Joins a vertical column, which carries a print head, to the carriage of a horizontal axis.

- Datum: the middle of the carriage's top, level with its two lands. x points to the head, y along the travel.
- Carriage: 65 mm in x, 120 mm in y. A channel 44 mm wide and 9 mm deep runs along y in the middle of its top and leaves a land 10.5 mm wide on each side. M4 threads at x ±27, y ±45. Belt-clamp screws at x ±14.5, y ±55 must stay within reach of a 2 mm key.
- Column: 60 mm wide, its back face at x = 60, its middle at y = -30. It has M6 clearance holes 21 mm and reamed 4 mm holes 12.5 mm each side of its middle, all 7 mm above the carriage.
- It must return to the same place after service.
- A cable bracket sits on the rear, with M4 screws at y -50 and -40, also 7 mm up. A hood stands on top, with M4 screws at x -24, y -18 and 28.
- Load: 4 kg, centred 60 mm ahead of the column's back face.
- 200 a year.

Everything on the front and rear edges sits 7 mm up, so a plate 14 mm thick has those threads in its middle. An M6 thread then keeps 4 mm of metal above and below.

The plate covers the carriage and runs on to x = 60, where its edge is the column's seat. The weight tips the column with 4 x 9.81 x 60 = 2,350 N mm. Over the 7 mm from screw to edge, that is about 340 N for two M6 screws, which are tightened to several kN, so the joint stays shut. Two 4 mm dowels pressed into the edge bring the column back to its place.

Four M4 screws in counterbores hold the plate down, their heads sunk under the surface. Plain 3.4 mm holes over the belt-clamp screws let a key through.

I mill it from 6061, make the edge threads in a jig and anodise it.

CAD program (build123d, mm):

```python
"""Saddle. Here y = 0 is the column's middle, so the brief's datum lies at y = 30."""

from build123d import *

HOUSING_Z = 266
MODULE = 65
HALF = MODULE / 2
SHOE = (76, 102, 5)
Y_MODULE_Z = HOUSING_Z + SHOE[2]
CARRIAGE_L = 120
TABLE_H = 87
TABLE_SCREWS = (90, 54)
CLAMP_SCREWS = (110, 29)
GANTRY_X = 161
CARRIAGE_Y = 60
HEAD_Y = 30
X_MODULE_Z = Y_MODULE_Z + TABLE_H
HEAD_Z = X_MODULE_Z + TABLE_H
CHAIN_R = 52
X_CHAIN_X = 97
X_CHAIN_Z = 372
X_BRACKET_PITCH = 10
SADDLE_T = 14
COLUMN_X = 60
COLUMN_W = 60
COLUMN_SCREW_Y = 21
DOWEL = (4, 12)
DOWEL_PITCH = 25
DOWEL_HOLE = 7
HOOD_SCREWS = [(-24, 12), (-24, 58)]
UP = (0, 0, 1)
FRONT = (1, 0, 0)
REAR = (-1, 0, 0)
FAR = (0, 1, 0)
UNDER = (Align.CENTER, Align.CENTER, Align.MAX)
PITCH = {3: 0.5, 4: 0.7, 5: 0.8, 6: 1, 8: 1.25, 12: 1.75}
TAP_DRILL = {3: 2.5, 4: 3.3, 5: 4.2, 6: 5, 8: 6.8, 12: 10.2}
CLEAR = {3: 3.4, 4: 4.5, 5: 5.5, 6: 6.6}
HEAD_ROOM = {3: 6.2, 4: 7.6, 5: 9.2, 6: 10.8}


def at(x, y, z, way=UP, x_way=None):
    """A place whose z axis points the given way."""
    return Plane((x, y, z), x_dir=x_way or (FAR if abs(way[0]) == 1 else FRONT), z_dir=way).location


def grid(dx, dy, centre=(0, 0)):
    """The corners of a hole pattern: four, or two if one pitch is 0."""
    return sorted({(centre[0] + i * dx / 2, centre[1] + k * dy / 2) for i in (-1, 1) for k in (-1, 1)})


def on_z(points, z, way=UP):
    return [at(x, y, z, way) for x, y in points]


def on_x(points, x, way=FRONT):
    return [at(x, y, z, way) for y, z in points]


def block(x0, x1, y0, y1, z0, z1, mode=Mode.ADD):
    with Locations(((x0 + x1) / 2, (y0 + y1) / 2, (z0 + z1) / 2)):
        Box(abs(x1 - x0), abs(y1 - y0), abs(z1 - z0), mode=mode)


def holes(places, d, depth):
    with Locations(*places):
        Cylinder(d / 2, depth, align=UNDER, mode=Mode.SUBTRACT)


def tapped(places, size, depth):
    """Blind threads, drilled three pitches deeper."""
    holes(places, size, depth)
    holes(places, TAP_DRILL[size], depth + 3 * PITCH[size])


def counterbored(places, size, sink, depth):
    holes(places, CLEAR[size], depth)
    holes(places, HEAD_ROOM[size], sink)


X_CHAIN_END = (X_CHAIN_X - GANTRY_X, -COLUMN_W / 4, X_CHAIN_Z + 2 * CHAIN_R - HEAD_Z)
X_BRACKET_SCREWS = grid(X_BRACKET_PITCH, 0, (X_CHAIN_END[1], SADDLE_T / 2))
SADDLE_MID = CARRIAGE_Y - HEAD_Y
SADDLE_DOWELS = grid(DOWEL_PITCH, 0, (0, SADDLE_T / 2))

with BuildPart() as saddle:
    block(-HALF, COLUMN_X, SADDLE_MID - CARRIAGE_L / 2, SADDLE_MID + CARRIAGE_L / 2, 0, SADDLE_T)
    counterbored(on_z(grid(*TABLE_SCREWS[::-1], (0, SADDLE_MID)), SADDLE_T), 4, 4.5, SADDLE_T)
    holes(on_z(grid(*CLAMP_SCREWS[::-1], (0, SADDLE_MID)), SADDLE_T), CLEAR[3], SADDLE_T)  # a key reaches the belt clamp
    tapped(on_z(HOOD_SCREWS, SADDLE_T), 4, 8)
    tapped(on_x(grid(2 * COLUMN_SCREW_Y, 0, (0, SADDLE_T / 2)), COLUMN_X), 6, 14)
    tapped(on_x(X_BRACKET_SCREWS, -HALF, REAR), 4, 8)
    holes(on_x(SADDLE_DOWELS, COLUMN_X), DOWEL[0], DOWEL_HOLE)

result = saddle.part
```
